This is the fixed body of a small ball screw stage. It carries the guide rail and holds a plate at each end. Heights are from the mounting face, widths from the centreline.

- Rail: 12 mm wide, 192 mm long, underside at 12.5 mm. Eight M3 screws at 25 mm pitch reach 4.5 mm below it.
- The block on the rail is 27 mm wide, and its underside is 3 mm above the rail's. The carriage passes at 25 mm.
- End plates: 200 mm apart. Each has two M5 screws, 28 mm apart at 8.5 mm, reaching 13.2 mm in, and two 3 × 10 pins, 36 mm apart at 3 mm, standing out 3 mm.
- The pins must agree with the rail to a few hundredths.
- Screw thrust on a plate: 376 N at 43 mm, 1,000 N at stall.
- Motor screw tips stand 1 mm in from one plate, their near sides 21.5 mm from the centreline.
- M4 fixing from below, and for switches at the sides.
- 1,500 a year.

The rail, the mounting screws and the switches all need fixings along the length, so the section carries nut slots, and extruding it in 6063-T6 makes them all at once. At 1,500 a year that pays for a die.

The body is 42 × 24 mm: 0.5 mm inside the motor screw tips and 1 mm under the carriage. A channel 28 mm wide leaves the block 0.5 mm each side. In its floor, a 12.05 mm seat is milled to locate the rail, with a slot for M3 square nuts below. Slots for M4 nuts run along both sides and, 20 mm apart, underneath.

The M5 holes are extruded at tapping size and only need threads, 16 mm deep. At stall each screw at the thrust end pulls about 2.7 kN, because the thrust acts high above it, so the long thread is welcome in this soft alloy.

Seat and ends are milled in one set-up. A jig that sits in the rail seat then guides the reamer for the pins, 7 mm deep, which ties them to the rail.

CAD program (CadQuery, mm):

```python
"""Base, built along Z from one end, with X across from the centreline and Y up from the mounting face.

Names that end in _Z are heights, and so lie along Y here.
"""

import math
import cadquery as cq

WIDTH = 42
EDGE = 0.3  # edge break and chamfer of holes
DRILL_POINT = 140
TAP_DRILL = {3: 2.5, 4: 3.3, 5: 4.2, 6: 5}
BASE_L, BASE_H, BASE_R = 200, 24, 0.4
CHANNEL_W, CHANNEL_Z = 28, 14
SEAT_W, SEAT_Z = 12.05, 12.5  # takes the MGN12 rail
RAIL_SLOT = (3.2, 1.8, 6.4, 3.5)  # neck, lip, width and depth of the room for M3 square nuts
NUT_SLOT = (4.2, 1.5, 7.4, 3)  # the same for M4 square nuts
SIDE_SLOT_Z = 18
FOOT_SLOT_SPAN = 20
PORT_SPAN, PORT_Z, PORT_THREAD, PORT_DEPTH = 28, 8.5, 5, 16  # screw ports for the plates
DOWEL_L = 10
DOWEL_OUT = 3
DOWEL_SPAN = 36
DOWEL_Z = 3
DOWEL_PRESS = 2.99
DOWEL_DRILL = 2.8
REAM_OVER = 0.5
STANDING = (True, False)


def pair(span, y=0):
    return [(-span / 2, y), (span / 2, y)]


def point_length(d):
    return d / 2 / math.tan(math.radians(DRILL_POINT / 2))


def hole(*steps, mouth=EDGE, point=False):
    """What drills take out below z = 0: steps of (diameter, depth), a chamfered mouth and the last drill's point."""
    (first, _), (last, depth) = steps[0], steps[-1]
    outline, top = [(0, 0), (first / 2 + mouth, 0)], mouth
    for d, end in steps:
        outline += [(d / 2, -top), (d / 2, -end)]
        top = end
    outline.append((0, -depth - point * point_length(last)))
    return cq.Workplane("XZ").polyline(outline).close().revolve(360, (0, 0, 0), (0, 1, 0))


def blind_reamed(d, depth):
    return hole((d, depth), (DOWEL_DRILL, depth + REAM_OVER), point=True)


def bar(width, height, y=0):
    return cq.Workplane("XY", origin=(0, y, 0)).rect(width, height, centered=STANDING).extrude(BASE_L)


def tee_slot(neck, lip, width, depth):
    """A nut slot that runs in along +Y from a face at y = 0."""
    return bar(neck, lip).union(bar(width, depth, lip))


def turned(slot, angle):
    return slot.rotate((0, 0, 0), (0, 0, 1), angle)


base = (
    bar(WIDTH, BASE_H)
    .cut(bar(CHANNEL_W, BASE_H, CHANNEL_Z))
    .cut(bar(SEAT_W, BASE_H, SEAT_Z))
    .cut(turned(tee_slot(*RAIL_SLOT), 180).translate((0, SEAT_Z, 0)))
)
for side in (-1, 1):
    base = base.cut(turned(tee_slot(*NUT_SLOT), side * 90).translate((side * WIDTH / 2, SIDE_SLOT_Z, 0)))
    base = base.cut(tee_slot(*NUT_SLOT).translate((side * FOOT_SLOT_SPAN / 2, 0, 0)))

base = (
    base.edges("|Z")
    .filter(lambda e: abs(e.Center().x) > SEAT_W / 2 + 0.01 or e.Center().y < SEAT_Z - 0.01)
    .fillet(BASE_R)
)
base = base.cut(
    cq.Workplane("XY").pushPoints(pair(PORT_SPAN, PORT_Z)).circle(TAP_DRILL[PORT_THREAD] / 2).extrude(BASE_L)
)

port = hole((PORT_THREAD, PORT_DEPTH))
dowel = blind_reamed(DOWEL_PRESS, DOWEL_L - DOWEL_OUT)
for tool, points in ((port, pair(PORT_SPAN, PORT_Z)), (dowel, pair(DOWEL_SPAN, DOWEL_Z))):
    for x, y in points:
        base = base.cut(tool.translate((x, y, BASE_L)))
        base = base.cut(tool.rotate((0, 0, 0), (0, 1, 0), 180).translate((x, y, 0)))

result = base
```
